A hand-held pipette needs the frame inside its handle, 3,000 a year, that joins shells, motor, ejector and detachable head. Heights in millimetres count up from its lower face, which meets the head's 25.6 flange with 60 N: a coupling nut screws on at 28 x 1.5 from 1 to 9, the shells' end wall closes round a 25 neck from 11.5 to 12.9, a collar 21 wide slides down 4.4 from 21.5, the head's 12.3 tube ends at 31.2, shell screws come at ±8.1/38, a photosensor sits at 54 and a NEMA 8 motor stands at 62.6. Under it a nut 7.4 x 9.4 must slide 18.5 without turning; a push bar with a 4.2 slot, in which its 3.7 spring stands, passes 11.8 in front of the axis, and a rocker 5 wide turns on a 2 mm pin 12.4 behind it at 25.5, lifting it with 86 N in a jam.

Motor, nut, collar and head share one axis, so one piece should hold them all. I mould it in PA6-GF50 for stiffness and strength, as open ribs on both sides of a middle plane. A single side core forms the collar's bore and the tube's seat, which keeps them in line.

The head bears on the lower face and again in a 12.6 mm seat round the end of its tube. The distance between the two limits how far it can rock.

Two guides 7.8 mm apart keep the nut from turning, and outer rails 21.6 mm apart do the same for the collar. A 4 mm lug in the push bar's slot stops the bar on its way up.

The rocker's pin sits in two lugs 2.4 mm thick, with gussets that lead their load into the guides. The 86 N sets the material: I estimate that in PA6-GF30 the chassis would start to yield at about 82 N on the pin, 4 N short. PA6-GF50 is about a quarter stronger: 82 x 1.25 gives about 100 N, so it carries the jam.

The part in CadQuery (millimetres):

```python
"""Chassis, in PA6-GF50.

Its lower face, from which the brief counts heights, lies at z = 103 here; the front is toward -y.
"""

from math import radians, tan
import cadquery as cq

SIDES = (-1, 1)
WALL = 1.4
RIB_DRAFT = 0.6
PLAY = 0.2
LEAD_IN = 0.7
PILOT = 1.8
CLEAR = 2.5
BOSS = 4.6
NECK_SEAT_D = 12.6
NECK_FLANGE_D = 25.6
PUSHROD_TOP = 135
SHELL_Z = 114.5
MID_SCREW = (8.1, 141)
THREAD_D = 28
THREAD_PITCH = 1.5
THREAD_Z = (104, 112)
SOCKET_Z, SOCKET_TOP, SOCKET_BORE, RELIEF_D, SOCKET_FLANGE_D = 103, 118, 21.4, 25, 30.4
RAIL_X, CHASSIS_Y, SHELF_Z, SHELF_T, SHELF_W, BULKHEAD_Z = 10.8, 6.5, 131.5, 3, 12, 162.5
MOTOR_Z = 165.6
MOTOR_W = 20
MOTOR_HOLES = 16
MOTOR_BOSS_D = 15
MOTOR_BOSS_H = 1.5
SCREW_D = 3.5
SLIDER_W = 7.4
SENSOR_Z = 157
PUSH_BAR_T = 2.8
PUSH_BAR_Y = -11.8
SLOT_W = 4.2
SPRING_LUG_T = 2
PIVOT_Y = 12.4
PIVOT_Z = 128.5
PIVOT_D = 2
TAIL_W = 5
LUG_W = 2.4
PUSH_BAR_MID = PUSH_BAR_Y - PUSH_BAR_T / 2
MOTOR_THREADS = [(s * MOTOR_HOLES / 2, t * MOTOR_HOLES / 2) for s in SIDES for t in SIDES]
MOTOR_SCREWS = [(x, y) for x, y in MOTOR_THREADS if x == -y]


def lean(length, angle=RIB_DRAFT):
    return abs(length) * tan(radians(angle))


def rib(width, z0, z1, y0, y1, x=0, draft=RIB_DRAFT):
    """A drafted block along y that has its sizes at y0."""
    plane = cq.Plane(origin=(x, y0, (z0 + z1) / 2), xDir=(1, 0, 0), normal=(0, y1 - y0, 0))
    return cq.Workplane(plane).rect(width, z1 - z0).extrude(abs(y1 - y0), taper=draft)


def peg(x, z, d, tip, root):
    """A drafted boss or hole along y at (x, z), d across at the tip."""
    return cq.Solid.makeCone(
        d / 2, d / 2 + lean(root - tip), abs(root - tip), cq.Vector(x, tip, z), cq.Vector(0, root - tip, 0)
    )


def holes(places, d, z0, z1):
    return cq.Workplane("XY", origin=(0, 0, z0)).pushPoints(places).circle(d / 2).extrude(z1 - z0)


def turned(*outline):
    """Revolves an outline of (radius, z) about the axis."""
    return cq.Workplane("XZ").polyline(outline).close().revolve(360, (0, 0, 0), (0, 1, 0))


def disc(d, z0, z1):
    """A round plate whose faces are drafted along y."""
    front, rear = [rib(d + 2, z0, z1, 0, s * d / 2 + s) for s in SIDES]
    return front.union(rear).intersect(holes([(0, 0)], d, z0 - 1, z1 + 1))


def chassis_bores():
    """For the collar and the head's tube. The tube's seat has a lead-in, and runs on 2.3 past the tube's end."""
    bore, seat, mouth = (SOCKET_BORE - PLAY) / 2, NECK_SEAT_D / 2, SHELF_Z + PLAY
    return turned(
        (0, SOCKET_Z),
        (bore + lean(SOCKET_TOP - SOCKET_Z), SOCKET_Z),
        (bore, SOCKET_TOP),
        (bore, mouth),
        (seat + LEAD_IN, mouth),
        (seat, mouth + LEAD_IN),
        (seat, PUSHROD_TOP + 1.5),
        (0, PUSHROD_TOP + 1.5),
    )


width, guide, back = 2 * (RAIL_X + WALL), SLIDER_W / 2 + PLAY, PUSH_BAR_Y + PLAY

chassis = turned(
    (0, SOCKET_Z),
    (NECK_FLANGE_D / 2, SOCKET_Z),
    (THREAD_D / 2, THREAD_Z[0]),
    (THREAD_D / 2, THREAD_Z[1]),
    (RELIEF_D / 2, THREAD_Z[1] + THREAD_PITCH),
    (RELIEF_D / 2, SOCKET_TOP - 1),
    (0, SOCKET_TOP - 1),
).union(disc(SOCKET_FLANGE_D, SHELL_Z + WALL, SOCKET_TOP))

for end in (-CHASSIS_Y, CHASSIS_Y):
    for s in SIDES:
        # outer rails
        chassis = chassis.union(rib(WALL, SOCKET_TOP - 1, MOTOR_Z - 1, 0, end, x=s * (RAIL_X + WALL / 2)))
        # the drive nut's guides
        chassis = chassis.union(rib(WALL, SHELF_Z + 1, BULKHEAD_Z + 1, 0, end, x=s * (guide + WALL / 2)))
    chassis = chassis.union(rib(width - 1, SHELF_Z + 0.5, SHELF_Z + SHELF_T + 0.5, 0, end))
for end in (back, PIVOT_Y + LUG_W):
    # narrow, so that a key reaches the motor's screws
    chassis = chassis.union(rib(SHELF_W, SHELF_Z, SHELF_Z + SHELF_T, 0, end))
for end in (back, MOTOR_W / 2 + PLAY):
    chassis = chassis.union(rib(width, BULKHEAD_Z, MOTOR_Z + 1, 0, end))  # motor plate

# spring seat and stop of the push bar
chassis = chassis.union(
    rib(SLOT_W - PLAY, BULKHEAD_Z, BULKHEAD_Z + SPRING_LUG_T + lean(back), 0, PUSH_BAR_MID - 2)
)

for s in SIDES:
    # webs
    chassis = chassis.union(
        rib(RAIL_X - guide, SHELF_Z + 1, BULKHEAD_Z + 1, -1, 1, x=s * (RAIL_X + guide + 1) / 2, draft=0)
    )
    # rocker lugs
    chassis = chassis.union(
        rib(LUG_W, PIVOT_Z - LUG_W, SHELF_Z + 1, PIVOT_Y - 4, PIVOT_Y + LUG_W, x=s * (TAIL_W / 2 + PLAY + LUG_W / 2))
    )
    # gussets lead their load into the guides
    chassis = chassis.union(
        rib(WALL, SHELF_Z + 1, SHELF_Z + 2 * SHELF_T, 0, PIVOT_Y, x=s * (guide + WALL / 2))
    )

chassis = chassis.union(peg(MID_SCREW[0], SENSOR_Z, BOSS + 1.4, CHASSIS_Y, 0))
chassis = chassis.cut(peg(MID_SCREW[0], SENSOR_Z, PILOT, -1, CHASSIS_Y))
for s in SIDES:
    chassis = chassis.cut(peg(s * MID_SCREW[0], MID_SCREW[1], CLEAR, -1, 1))

chassis = (
    chassis.cut(chassis_bores())
    # level the motor plate
    .cut(cq.Workplane("XY", origin=(0, 0, MOTOR_Z)).box(60, 60, 5, centered=(True, True, False)))
    # motor holes
    .cut(holes([(0, 0)], MOTOR_BOSS_D + 0.1, MOTOR_Z - MOTOR_BOSS_H - PLAY, MOTOR_Z))
    .cut(holes([(0, 0)], SCREW_D + 1, BULKHEAD_Z - PLAY, MOTOR_Z))
    .cut(holes(MOTOR_SCREWS, 2.2, BULKHEAD_Z - PLAY, MOTOR_Z))
    # rocker pivot
    .cut(cq.Workplane("YZ", origin=(0, PIVOT_Y, PIVOT_Z)).circle(PIVOT_D / 2).extrude(width / 2, both=True))
)

result = chassis
```
